Two banks of three lithium cells stand end to end in a battery, in holders that leave a flat gap of 0.5 mm, and bare copper strips lie 0.7 mm deep in the holders' faces on both sides; a full battery has 25.2 V, so the strips must never touch, even in a crash. Seen from the front, with the lower cell's centre as origin, the 21.6 mm cells lie at (0, 0) and (±16.5, 25.5), and strips join the lower cell to the left one round the lower left corner. Power and signal leads cross the gap in a band 9 mm wide at x = 0 from 12 to 31 mm up, and two tabs that join the banks hang down on the right, below a height of 15 mm; the yearly need is 1,000.

The gap fixes the thickness: a 0.5 mm film fills it, and with both recesses the strips lie 1.9 mm apart. Polycarbonate insulates far beyond 25 V, is hard to pierce, and comes in a flame-retardant grade. A flat outline in film is die cut, and adhesive holds it to the holders.

The film measures 56 x 48.5 mm. Its outer edges run 0.7 mm past the cells, except to the right of the lower one. The lower left corner is filled, because the strips turn there.

On the right everything below 15 mm beside the lower cell is cut away, so the two joining tabs can meet and be welded. From that opening a slot 9 mm wide runs up to 31 mm between the upper cells for the leads. All corners are rounded, by 2 mm or more, so that they don't start a tear.

CAD program (build123d, mm):

```python
"""Bank separator."""

from build123d import *

CELL_D = 21.6
CELL_X, UPPER_Z, LOWER_Z = 16.5, 49.5, 24   # cell centres: upper ones from the middle, then heights of upper and lower ones above the ground, as for the window below
TAB_KNEE = 12
SEPARATOR_T, SEPARATOR_WINDOW = 0.5, (9, 36, 55)    # film between the banks; the leads' way through it: width, from z, to z


def separator_outline():
    """It covers the ends of all three cells, but for slivers of 0.3 beside the opening on the right, and the links between them, and leaves the leads and the two bridging tabs free; the lower cell is the origin."""
    r, rise, (width, sill, top) = CELL_D / 2 + 0.7, UPPER_Z - LOWER_Z, SEPARATOR_WINDOW
    x, w, sill, top, knee = CELL_X + r, width / 2, sill - LOWER_Z, top - LOWER_Z, rise - TAB_KNEE + 1.5
    return [(-x, -r, 12), (r - 1, -r, 8), (r - 1, sill, 4), (-w, sill, 2), (-w, top, 2), (w, top, 2), (w, knee, 2), (x, knee, 5), (x, rise + r, 10), (-x, rise + r, 10)]


corners = separator_outline()
thickness = SEPARATOR_T

with BuildPart() as sheet:
    with BuildSketch() as outline:
        Polygon(*(corner[:2] for corner in corners), align=None)
        for x, y, radius in corners:
            fillet(outline.vertices().sort_by_distance((x, y))[0], radius)
    extrude(amount=thickness)

result = sheet.part
```
